At the top of a robot's camera mast, a toothed belt turns round an idler. This part holds the idler and lets the belt be tightened.

Datum: the idler's axis, x to the right, z up.
- The idler runs on an M8 screw. The belt's middle is 16.5 mm in front of the column's front face, and the idler's flanges are 46 mm across.
- The column is an aluminium profile, 40 mm wide, centred at x = 16 and ending at z = −61. Its front has an 8 mm T-slot for M5 nuts.
- A steel tab, 40 mm wide and 8 mm thick, is welded to the back at z = −49 to −41. A jack screw in it, 20 mm behind the column's face, pushes up from the column's end.
- A steel guard, which keeps fingers out from between the belt's runs, is welded to the front below the idler. It is 31.6 mm wide, centred at x = 0, 20 mm thick, and reaches from z = −39 to −20.
- The belt's two runs pull down with up to 400 N each, 800 N together.
- Damp air.

We need 30 a year.

The plate has to slide up the column to tighten the belt and then be clamped. A flat plate on the column's face does both, so it is laser-cut from 5 mm S355, which the tab can be welded to, and then powder-coated.

The lower part is 40 mm wide, like the column. Two M5 screws at z = −138 and −103 go into the T-slot, which gives the adjustment without slotted holes. The upper part widens to 64 mm with a round top, and also has a 16 mm slot beside and below the idler, from z = −50 to −2. The slot runs through the tab's seat and leaves the tab's upper seam 22 mm long. The jack screw's 800 N × 20 mm, over the 8 mm between the seams, presses on this seam and pulls at the lower one with 2000 N. The slot leaves the lower seam 32 mm long: 21 MPa with a 3 mm throat, which holds.

Thickness follows from bending. The belt pulls 36.5 mm in front of the jack screw: 800 N × 36.5 mm = 29 N m. The weakest place is the upper M5 hole, where 34.5 × 5 mm leaves a modulus of 144 mm³. That gives 203 MPa. It would be 86% of S235's yield, which leaves too little for a belt that is set too tight, so the plate is of S355: the same stress is 57% of its yield.

The idler's 8.2 mm hole is drilled, so that its screw stands closely located.

CAD program (FreeCAD, mm):

```python
"""Head plate, of S355. From the idler's axis, on the column's face: x is to the right, y is up (the brief's z), and z points forward to the idler. The tension screw jacks it up the column, which tightens the belt."""

import math

import FreeCAD as App
import Part
from FreeCAD import Vector

CLEAR = {3: 3.4, 4: 4.5, 5: 5.5, 6: 6.6, 8: 9}  # clearance holes, by thread
COLUMN_X = 28
BELT_X = 12
PULLEY_Z = (775, 2113)
HEAD_BOTTOM, HEAD_X, HEAD_R, HEAD_T, HEAD_SCREW_Z = 1960, 22, 32, 5, (1975, 2010)


def holes(points, d, depth):
    """Cylinders for holes through the piece."""
    return [Part.makeCylinder(d / 2, depth, Vector(px, py, 0)) for px, py in points]


def slots(places, width, depth):
    """Round-ended slots (x, y, length), upright, through the piece."""
    r = width / 2
    tools = []
    for x, y, length in places:
        h = length / 2 - r
        a, b = Vector(x + r, y - h, 0), Vector(x + r, y + h, 0)
        c, d = Vector(x - r, y + h, 0), Vector(x - r, y - h, 0)
        outline = Part.Wire([
            Part.makeLine(a, b),
            Part.Arc(b, Vector(x, y + length / 2, 0), c).toShape(),
            Part.makeLine(c, d),
            Part.Arc(d, Vector(x, y - length / 2, 0), a).toShape(),
        ])
        tools.append(Part.Face(outline).extrude(Vector(0, 0, depth)))
    return tools


def polygon(points):
    """A face through corners (x, y) or (x, y, radius)."""
    corners = [Vector(p[0], p[1], 0) for p in points]
    ends, arcs = [], []
    for i, p in enumerate(points):
        corner = corners[i]
        if len(p) == 2:
            ends.append((corner, corner))
            arcs.append(None)
            continue
        r = p[2]
        back = (corners[i - 1] - corner).normalize()
        ahead = (corners[(i + 1) % len(corners)] - corner).normalize()
        half = back.getAngle(ahead) / 2
        inward = (back + ahead).normalize()
        start = corner + back * (r / math.tan(half))
        end = corner + ahead * (r / math.tan(half))
        middle = corner + inward * (r / math.sin(half) - r)
        ends.append((start, end))
        arcs.append(Part.Arc(start, middle, end).toShape())

    edges = []
    for i, arc in enumerate(arcs):
        if arc:
            edges.append(arc)
        edges.append(Part.makeLine(ends[i][1], ends[(i + 1) % len(ends)][0]))
    return Part.Face(Part.Wire(edges))


def plate(points, amount):
    return polygon(points).extrude(Vector(0, 0, amount))


IDLER_BORE = 8.2

x, low = HEAD_X - BELT_X, HEAD_BOTTOM - PULLEY_Z[1]
piece = plate([(-4, low, 3), (36, low, 3), (36, -60), (x + HEAD_R, -54, 4), (x + HEAD_R, HEAD_R, HEAD_R), (x - HEAD_R, HEAD_R, HEAD_R - 4), (x - HEAD_R, -30, 10), (-4, -60, 10)], HEAD_T)
cuts = holes([(0, 0)], IDLER_BORE, HEAD_T)
cuts += holes([(COLUMN_X - BELT_X, z - PULLEY_Z[1]) for z in HEAD_SCREW_Z], CLEAR[5], HEAD_T)
cuts += slots([(26, -26, 48)], 16, HEAD_T)

result = piece.cut(cuts)
Part.show(result)
```
